A stacker steers by turning its whole drive wheel unit about a vertical axis. This gear turns it, clamped between the unit's gearbox and a slewing bearing. z is measured up from the gearbox's top face.

- Below: gearbox spigot, 119.95 mm diameter, 5 mm high; eight M10 threads on a 188 mm circle, the first at 22.5°.
- Above: the bearing's inner ring, bore 160 mm, underside at z 35. Its outer ring, 295 mm across, stands still at the same height.
- Mesh with a pinion of 22 teeth, module 3, 198 mm from the axis, which spans z −2 to 32.
- Torque 580 N m, peak 1,400 N m; ±90° at 60°/s, with frequent reversals.
- Pass 19 kN of wheel load up to the bearing.
- Carry a steel mark at 154 mm radius for a switch above that finds straight ahead.

A centre distance of 198 mm with a 22-tooth pinion leaves 110 teeth, a 330 mm pitch circle. At the peak, 1,400 N m / 0.165 m = 8.5 kN on a tooth. With a 30 mm face and a Lewis factor of 0.45, that is about 210 MPa at the root.

I turn the blank from a forged C45 ring, hob it and harden the teeth by induction, since the same quarter of them takes most reversals. Hardening moves the ring a little, so the two locating diameters are ground afterwards: the 120 mm bore over the gearbox spigot and the 159.94 mm pilot in the bearing.

The middle stands 5 mm above the teeth, out to 210 mm diameter. It carries the wheel load to the inner ring and keeps the turning teeth 5 mm below the outer ring that stands still. Eight 11 mm holes let long screws clamp bearing, gear and gearbox together. An M6 thread takes a screw whose head is the mark.

The part in CadQuery (millimetres):

```python
"""Ring gear."""

import math
import cadquery as cq

PITCH = {3: 0.5, 4: 0.7, 5: 0.8, 6: 1, 8: 1.25, 10: 1.5, 12: 1.75, 16: 2, 20: 2.5, 24: 3, 36: 4}  # ISO coarse threads
CLEAR = {3: 3.4, 4: 4.5, 5: 5.5, 6: 6.6, 8: 9, 10: 11, 12: 13.5, 16: 17.5, 20: 22, 24: 25}  # their clearance holes


def sin(degrees):
    return math.sin(math.radians(degrees))


def cos(degrees):
    return math.cos(math.radians(degrees))


def tan(degrees):
    return math.tan(math.radians(degrees))


def ring(pcd, count, start=0):
    return [(pcd / 2 * cos(start + 360 * k / count), pcd / 2 * sin(start + 360 * k / count)) for k in range(count)]


GEARBOX_SPIGOT = 120
MODULE = 3
RING_TEETH = 110
BACKLASH = 0.15
GEAR_W, GEAR_HUB = 30, 5
SLEW = (160, 295, 35)
RING_PILOT = SLEW[0] - 0.06
SLEW_INNER_SCREWS = ring(188, 8, 22.5)
ZERO_SWITCH = (155, 0)


def tapped(d, depth):
    """A blind tapped hole from z = 0 down, with the tap drill's run-out and point."""
    core, floor = (d - PITCH[d]) / 2, depth + 3 * PITCH[d]
    return (
        cq.Workplane("XZ")
        .polyline([(0, 0), (d / 2, 0), (d / 2, -depth), (core, -depth), (core, -floor), (0, -floor - core * tan(31))])
        .close()
        .revolve(360, (0, 0), (0, 1))
    )


def bore_profile(d, z0, z1, lead=0.5):
    """The corners of a bore with a lead-in at both ends, from z1 down to z0."""
    return [(d / 2 + lead, z1), (d / 2, z1 - lead), (d / 2, z0 + lead), (d / 2 + lead, z0)]


def gear_outline(teeth):
    """Involute teeth of 20 degrees, the first on +x."""
    pitch = MODULE * teeth / 2
    base, root, tip = pitch * cos(20), pitch - 1.25 * MODULE, pitch + MODULE

    def involute(r):
        roll = math.sqrt(r * r / base ** 2 - 1)
        return math.degrees(roll - math.atan(roll))

    def half(r):
        return 90 / teeth - math.degrees(BACKLASH / 2 / pitch) + involute(pitch) - involute(r)

    def at(r, turn):
        return cq.Vector(r * cos(turn), r * sin(turn), 0)

    radii = [root + (tip - root) * k / 5 for k in range(6)]
    tooth = [
        cq.Edge.makeSpline([at(r, -half(r)) for r in radii]),
        cq.Edge.makeThreePointArc(at(tip, -half(tip)), at(tip, 0), at(tip, half(tip))),
        cq.Edge.makeSpline([at(r, half(r)) for r in reversed(radii)]),
        cq.Edge.makeThreePointArc(at(root, half(root)), at(root, 180 / teeth), at(root, 360 / teeth - half(root))),
    ]
    return cq.Wire.assembleEdges(
        [
            edge.rotate(cq.Vector(0, 0, 0), cq.Vector(0, 0, 1), 360 * k / teeth)
            for k in range(teeth)
            for edge in tooth
        ]
    )


def ring_gear_hub(radius):
    """The turned middle of the gear, out to the radius."""
    top, pilot = GEAR_W + GEAR_HUB, RING_PILOT / 2
    return (
        cq.Workplane("XZ")
        .moveTo(radius, 0)
        .lineTo(radius, GEAR_W)
        .lineTo(106, GEAR_W)
        .tangentArcPoint((-1, 1))
        .lineTo(105, top)
        .lineTo(pilot, top)
        .lineTo(pilot, top + 4)
        .lineTo(pilot - 1, top + 5)
        .polyline(bore_profile(GEARBOX_SPIGOT, 0, top + 5, 1), includeCurrent=True)
        .close()
        .revolve(360, (0, 0), (0, 1))
    )


gear = (
    cq.Workplane("XY")
    .add(gear_outline(RING_TEETH))
    .toPending()
    .extrude(GEAR_W)
    .cut(cq.Workplane("XY").circle(120).extrude(GEAR_W))
    .union(ring_gear_hub(120))
)
screws = cq.Workplane("XY").pushPoints(SLEW_INNER_SCREWS).circle(CLEAR[10] / 2).extrude(GEAR_W + GEAR_HUB + 5)
gear = gear.cut(screws)
gear = gear.cut(tapped(6, 10).translate((ZERO_SWITCH[0] - 1, 0, GEAR_W)))  # the straight-ahead mark

result = gear
```
